Droplets for crop spraying are thrown from the rim of a fast-turning disc. Design that disc.

Datum: shaft axis; z 0 at the face where the nut bears, z toward the motor; mm.

- Shaft: 5 diameter with a flat 2 from its centre; a 10 mm collar at z 8. An M5 lock nut holds the disc from below.
- Liquid: up to 11 L/min, falling from a ring-shaped outlet between 13 and 22 diameter. The outlet's fixed skirt is 25 outside and ends at z 6.5.
- Speed: adjustable up to 16,000 rpm. The motor gives 0.3 N m continuously.
- The liquid must leave at full rim speed and be spread evenly round the rim.
- Crop chemicals and abrasive powders. A user must be able to replace it with a spanner.
- Needed: 8,000 a year.

Motor torque fixes the diameter. Bringing 0.183 kg/s up to rim speed takes 0.183 × 1,675 × r², which reaches 0.3 N m at a radius of 31.3 mm. I choose 31 mm: 0.295 N m, and 52 m/s at the rim.

Forty-eight equal vanes start at radius 18 mm, 5.5 mm outside the fixed skirt, and drive the liquid outward, so it cannot slip behind the disc's speed. They all start at the same radius, so that their 48 channels share the flow evenly. If twelve of them started further in, at 14 mm, they would gather the liquid on their driving faces before it reached the others; it would leave in about twelve streams, and three channels in four would run almost dry. At 18 mm the gaps between the vanes are 1.2 mm; with all 48 starting at 14 mm they would be only 0.6 mm. The vanes end at z 5, 1.5 mm below the skirt.

The floor is 2 mm thick, and an 8 mm hub fills the space between collar and nut. Its bore has the shaft's flat, so the nut need not carry the torque.

Injection-moulded acetal is light and makes all the vanes in one shot. Spinning stresses the bore by only about 3 MPa. Wear from powders has to be tested.

The part in FreeCAD (millimetres):

```python
"""Spray disc. It is fed round its hub; 48 equal vanes share the liquid and bring it up to speed."""

import math
import FreeCAD as App
import Part
from FreeCAD import Vector

Z = Vector(0, 0, 1)
DISC_SHAFT = 5
DISC_D = 62
NOZZLE = (13, 22, 25)
DISC_FLAT = 2
DISC_HUB = 8
DISC_COLLAR = 10


def around(shape, count, start=0):
    return [shape.rotated(Vector(), Z, start + k * 360 / count) for k in range(count)]


def vane(u0, u1, v0, v1, start, end, draft):
    """A block along x that stands on z = start and narrows upwards by the draft."""
    inset = (end - start) * math.tan(math.radians(draft))
    # A wedge narrows along y, so it is stood up afterwards
    block = Part.makeWedge(
        u0, start, v0, v0 + inset, u0 + inset,
        u1, end, v1, v1 - inset, u1 - inset,
    )
    return block.rotated(Vector(), Vector(1, 0, 0), 90)


def flatted(d, flat, z):
    radius = d / 2
    y = math.sqrt(radius**2 - flat**2)
    low, high = Vector(flat, -y, z), Vector(flat, y, z)
    arc = Part.Arc(high, Vector(-radius, 0, z), low)
    return Part.Wire([arc.toShape(), Part.LineSegment(low, high).toShape()])


r, hub = DISC_D / 2, DISC_COLLAR / 2

wheel = Part.makeCone(r, r - 0.1, 2)
wheel = wheel.fuse(Part.makeCone(hub + 0.4, hub + 0.2, DISC_HUB - 2, Vector(0, 0, 2)))
root = [e for e in wheel.Edges if isinstance(e.Curve, Part.Circle) and abs(e.Curve.Radius - (hub + 0.4)) < 1e-4]
wheel = wheel.makeFillet(1, root)

blade = vane(NOZZLE[2] / 2 + 5.5, r - 0.6, -0.6, 0.6, 2, 5, 2)
wheel = wheel.fuse(around(blade, 48)).removeSplitter()  # all start at one radius, to share the liquid evenly

# The bore widens by 0.6 degrees a side towards the bottom
bore_d, bore_flat = DISC_SHAFT + 0.05, DISC_FLAT + 0.03
widening = DISC_HUB * math.tan(math.radians(0.6))
bore = Part.makeLoft(
    [flatted(bore_d, bore_flat, DISC_HUB), flatted(bore_d + 2 * widening, bore_flat + widening, 0)],
    True,
    True,
)

result = wheel.cut(bore)
Part.show(result)
```
